- Holds a fin stack above the base of a processor cooler, so that soft heat pipes don't bend, and retains the foot of a removable fan.
- Datum: centre of the base block's top face, y to the rear.
- Fins: underside 31.1 mm up, front edge at y = -26 mm.
- Ten vertical pipe legs, 6 mm diameter, at x = ±22.5 and y = -17, -6.5, 4, 14.5 and 25 mm. Below the fins they bow outwards.
- Block: front face at y = -31 mm, its top edge rounded to 1 mm, with M2.5 threads at x = ±13 mm, 4.4 mm down.
- Fan: lowered from above. Its bottom edge stops 32.2 mm up; its rear flange is 3.9 mm thick from y = -29.5 mm forwards. Rubber pushes it forwards.
- Load: 100 N rearward, 125 mm up.
- Joints to block, legs and fins are soldered. 50,000 a year.

One stamping in 1 mm 5052-H32, nickel plated for solder, does both jobs. It is a channel whose floor lies on the block and whose walls open into four struts. At the top, ledges turn outwards under the fins, with 6.2 mm holes round the ten legs.

The push puts about 122 N along each strut and 25 N across it. At the 4.5 mm neck that makes 27 + 71 MPa, about half of yield, without counting the pipes.

Each ledge runs forwards under the fan and turns up into a hook, 9.5 mm high. The hook's face stands 3.9 mm ahead of the fan's rear face. Its upper part slopes away by 3.5 mm, so a fan lowered slightly too far forward is drawn in.

Two tabs fold down over the block's front for the screws. The floor also has a window. Inside bend radii are 1 mm, equal to the sheet.

The model, in FreeCAD:

```python
"""Brace."""

import math

import FreeCAD as App
import Part
from FreeCAD import Vector

BRACKET_Z = 5.3
BRACKET_T = 2
BLOCK_L = 62
BLOCK_H = 10
TAB_SCREW_X = 13
TAB_SCREW_DROP = 4.4
PIPES = 5
PIPE_HOLE = 6.2
PIPE_PITCH, LEG_PITCH = 8.5, 10.5  # in the base and in the fins: the pipes fan out to the rear
LEG_X = 22.5
FIN_Z = 48.4
FIN_FRONT = -26
BRACE_T, BRACE_R, BRACE_W, BRACE_L, WALL_H = 1, 1, 38.8, 59, 6
BRACE_WINDOW = (26, 46, 6)
TAB_W, TAB_DROP, TAB_R, TAB_HOLE = 8, 8.4, 2, 3.1
STRUT_ROOT_Y, STRUT_Y, STRUT_W = 24, 22.5, 4.5
RAIL_H, RAIL_END_H = 6, 3  # along the pipes' legs
LEDGE_X, SADDLE_DROP = 31.5, 2.5  # each rail's ledge goes round five legs and is soldered flat under the lowest fin
WING_X, WING_FRONT = 26.5, -39.5  # the ledge runs on under the fan
HOOK_X, HOOK_LAND, HOOK_H, HOOK_RAMP = 34, 4, 9.5, 3.5  # and turns up in front of the fan's rear flange
SHROUD_FRONT = -29.5
FLANGE_T = 4
BLOCK_Z = BRACKET_Z + BRACKET_T
BRACE_Z = BLOCK_Z + BLOCK_H
BRACE_H = FIN_Z - BRACE_Z
HOOK_Y = SHROUD_FRONT - FLANGE_T + 0.1  # the flange is drafted
PIPE_YS = [(k - (PIPES - 1) / 2) * PIPE_PITCH for k in range(PIPES)]
LEG_YS = [PIPE_YS[0] + k * LEG_PITCH for k in range(PIPES)]
X, Y, Z = Vector(1, 0, 0), Vector(0, 1, 0), Vector(0, 0, 1)


def rounded(corners, x_dir, y_dir):
    """A face from corners (x, y, radius), in the plane of two axes."""
    points = [x_dir * x + y_dir * y for x, y, _ in corners]
    bends = []
    for i, (_, _, r) in enumerate(corners):
        point = points[i]
        back = (points[i - 1] - point).normalize()
        ahead = (points[(i + 1) % len(points)] - point).normalize()
        half = back.getAngle(ahead) / 2
        reach = r / math.tan(half)
        middle = point + (back + ahead).normalize() * (r / math.sin(half) - r)
        bends.append((r, point + back * reach, middle, point + ahead * reach))
    edges = []
    last = bends[-1][3]
    for r, start, middle, end in bends:
        edges.append(Part.LineSegment(last, start).toShape())
        if r:
            edges.append(Part.Arc(start, middle, end).toShape())
        last = end
    return Part.Face(Part.Wire(edges))


def both_sides(half):
    """Corners of the side at +x, followed by their mirror image."""
    return half + [(-x, y, r) for x, y, r in reversed(half)]


def angle_section(corner, leg_x, leg_y, t, r):
    """Corners of a sheet bent at a right angle, from its outer corner, and its legs' signed outer lengths."""
    x, y = corner
    tx, ty = t * leg_x / abs(leg_x), t * leg_y / abs(leg_y)
    return [(x, y, r + t), (x + leg_x, y, 0), (x + leg_x, y + ty, 0), (x + tx, y + ty, r), (x + tx, y + leg_y, 0), (x, y + leg_y, 0)]


def wall_edge(way, rail_end):
    """Corners (y, z) up one end of a side wall: a strut that flares into the top rail."""
    return [(way * BRACE_L / 2, BRACE_T + BRACE_R + 1, 1), (way * (STRUT_Y + STRUT_W / 2), BRACE_H - RAIL_H, 3), (rail_end, BRACE_H - RAIL_END_H, 1)]


WALL_FRONT, WALL_REAR = wall_edge(-1, FIN_FRONT), wall_edge(1, BRACE_L / 2)
WALL_WINDOW = both_sides([(STRUT_ROOT_Y, WALL_H, 1), (STRUT_Y - STRUT_W / 2, BRACE_H - RAIL_H, 1)])
LEDGE_FRONT, LEDGE_REAR = [(WING_X, FIN_FRONT, 1), (WING_X, WING_FRONT, 1)], [(LEDGE_X, HOOK_Y, 0.4), (LEDGE_X, BRACE_L / 2, 2)]
HOOK = [(WING_FRONT, HOOK_H, 1), (HOOK_Y - HOOK_RAMP, HOOK_H, 1), (HOOK_Y, HOOK_LAND, 3)]

side, t, r, front, top = BRACE_W / 2, BRACE_T, BRACE_R, -BLOCK_L / 2 - BRACE_T, BRACE_H
rail_bend, hook_bend = side + r, HOOK_X - r - t

hook_outline = rounded([(WING_FRONT, -t, 0), *HOOK, (HOOK_Y, -t, 0)], Y, Z).extrude(X * HOOK_X)
hook = rounded(angle_section((HOOK_X, -t), -r - t - 1, HOOK_H + t, t, r), X, Z).extrude(Y * WING_FRONT)
hook = hook.common(hook_outline).translated(Z * top)

# floor, wall and the bend into the ledge
section = rounded(
    [(0, 0, 0), (side, 0, r + t), (side, top - t, r), (LEDGE_X, top - t, 0), (LEDGE_X, top, 0), (side - t, top, r + t), (side - t, t, r), (0, t, 0)],
    X,
    Z,
)
wall_outline = rounded(
    [(-BRACE_L / 2, 0, 0), *WALL_FRONT, (FIN_FRONT, top, 0), (BRACE_L / 2, top, 0), *reversed(WALL_REAR), (BRACE_L / 2, 0, 0)],
    Y,
    Z,
).extrude(X * rail_bend)
wall_window = rounded(WALL_WINDOW, Y, Z).extrude(X * rail_bend)
brace = section.translated(Y * (-BRACE_L / 2)).extrude(Y * BRACE_L).common(wall_outline).cut(wall_window)

# ledge and wing
ledge = rounded(
    [(rail_bend, FIN_FRONT, 0), *LEDGE_FRONT, (hook_bend, WING_FRONT, 0), (hook_bend, HOOK_Y, 0), *LEDGE_REAR, (rail_bend, BRACE_L / 2, 0)],
    X,
    Y,
).extrude(Z * t).translated(Z * (top - t))
brace = brace.fuse(ledge).fuse(hook)

# saddles, cut right through the bend
saddle = rounded(both_sides([(PIPE_HOLE / 2, -SADDLE_DROP, 0.4), (PIPE_HOLE / 2, SADDLE_DROP, 0.4)]), Y, Z).extrude(X * LEG_X)
for y in LEG_YS:
    leg_hole = Part.makeCylinder(PIPE_HOLE / 2, t, Vector(LEG_X, y, top - t))
    brace = brace.cut(saddle.translated(Vector(0, y, top))).cut(leg_hole)

# tab
tab_hole = Part.makeCylinder(TAB_HOLE / 2, t, Vector(TAB_SCREW_X, front, -TAB_SCREW_DROP), Y)
tab = rounded(angle_section((front, t), -BRACE_L / 2 - front, -TAB_DROP - t, t, r), Y, Z).extrude(X * TAB_W)
tab = tab.translated(X * (TAB_SCREW_X - TAB_W / 2))
tab_corners = [e for e in tab.Edges if e.BoundBox.ZMax < -TAB_DROP + 0.1 and e.BoundBox.XLength < 0.1]
tab = tab.makeFillet(TAB_R, tab_corners).cut(tab_hole)

window_l, window_w, window_r = BRACE_WINDOW
window = rounded(both_sides([(window_l / 2, -window_w / 2, window_r), (window_l / 2, window_w / 2, window_r)]), X, Y).extrude(Z * t)

half = brace.fuse(tab)
result = half.fuse(half.mirror(Vector(0, 0, 0), X)).cut(window).removeSplitter()
Part.show(result)
```
